A pool cleaner's handle is a length of PVC pipe that has to float, so both ends need closing for good. The same plug must hold the nut by which the handle's arm is fastened.

Measure from the pipe's end. The pipe is 48.3 mm outside with a 3.7 mm wall. The arm's socket closes over it and leaves 2 mm in front of the end. An M4 × 16 screw enters from the side, square to the pipe, 7 mm in from the end, through a 4.5 mm hole in the pipe. Its locking nut is 7 mm across flats and 5 mm high, and its seat is 18 mm from the pipe's axis. Water will follow the screw in, but must not get any further.

The handle works down to 4 m, which is 0.4 bar, in chlorinated water. 12,000 a year.

Since water comes in along the screw, the seal has to lie behind it. The plug is a cup with its open side outward and its floor 20 mm inside the pipe, well past the screw at 7 mm. The nut sits in the wet part, and the rest of the pipe stays dry and floats.

PVC takes the same solvent cement as the pipe. The cup's wall tapers from 40.8 to 40.4 mm across in the pipe's 40.9 mm bore, the cement fills the gap, and 12 mm of joint lies behind the screw's hole. The floor is 2.4 mm thick: at 0.4 bar it sees about 0.75 × 0.04 × 18² / 2.4² = 1.7 MPa.

A 2 mm flange stops the plug at the pipe's end and fills the room in the socket. Inside, a moulded cage takes the nut from the open end and keeps it from turning, so the screw needs only one tool. The plug is injection moulded, and the screw's 4.5 mm hole is drilled, which saves a slide. The nut's pocket and the slot for the screw's end both run out through the flange's face. Their outer corners lie up to 0.2 mm behind the flange's inner edge, and would catch the mould's core if they stopped below that face.

The model, in CadQuery:

```python
"""Tube plug."""

import math
import cadquery as cq

DRAFT = 0.6  # degrees
TUBE_D, TUBE_WALL = 48.3, 3.7  # 1 1/2 in pipe
SOCKET_END = 172
TUBE_L = 2 * SOCKET_END - 4
PLUG_L, TUBE_SCREW_X, TUBE_NUT_R = 22, 163, 18  # depth in the pipe; the screw's place, from the pipe's middle like SOCKET_END; the nut's seat, from the pipe's axis
BOLT_HOLE = 4.5  # for M4


def slope(degrees):
    return math.tan(math.radians(degrees))


def pad(origin, width, height, length):
    """A rectangle, centred on the origin, that narrows away from it."""
    inset = abs(length) * slope(DRAFT)
    return (
        cq.Workplane("XY", origin=origin)
        .rect(width, height)
        .workplane(offset=length)
        .rect(width - 2 * inset, height - 2 * inset)
        .loft(ruled=True)
    )


def turned(profile):
    """A solid of revolution about Z from (radius, z) corners."""
    return cq.Workplane("XZ").polyline(profile).close().revolve(360, (0, 0, 0), (0, 1, 0))


PLUG_HOLE = cq.Plane(origin=(0, TUBE_WALL - TUBE_D / 2, TUBE_SCREW_X - TUBE_L / 2), xDir=(0, 0, 1), normal=(0, -1, 0))


def plug_moulding():
    r, floor, nut = TUBE_D / 2 - TUBE_WALL - 0.05, 2.4 - PLUG_L, PLUG_HOLE.origin.z
    return (
        turned([(r - 2.1, 2), (TUBE_D / 2 - 0.2, 2), (TUBE_D / 2 - 0.2, 0), (r, 0), (r - (PLUG_L - 0.6) * slope(DRAFT), 0.6 - PLUG_L), (r - 0.8, -PLUG_L), (0, -PLUG_L), (0, floor), (r - 2.4, floor)])
        .union(pad((0, 3.4 - TUBE_NUT_R, floor - 1), 11, 8, -floor))  # cage for the nut
        # The nut's pocket and the slot for the screw's end run out through the flange's face, so that the mould's core draws out
        .cut(pad((0, 2.6 - TUBE_NUT_R, 3), 7.35, 5.5, nut - 5.7))
        .cut(pad((0, 4.6 - TUBE_NUT_R, 3), 5.2, 9.6, floor - 3))
    )


result = plug_moulding().cut(cq.Workplane(PLUG_HOLE).circle(BOLT_HOLE / 2).extrude(-3.5))
```
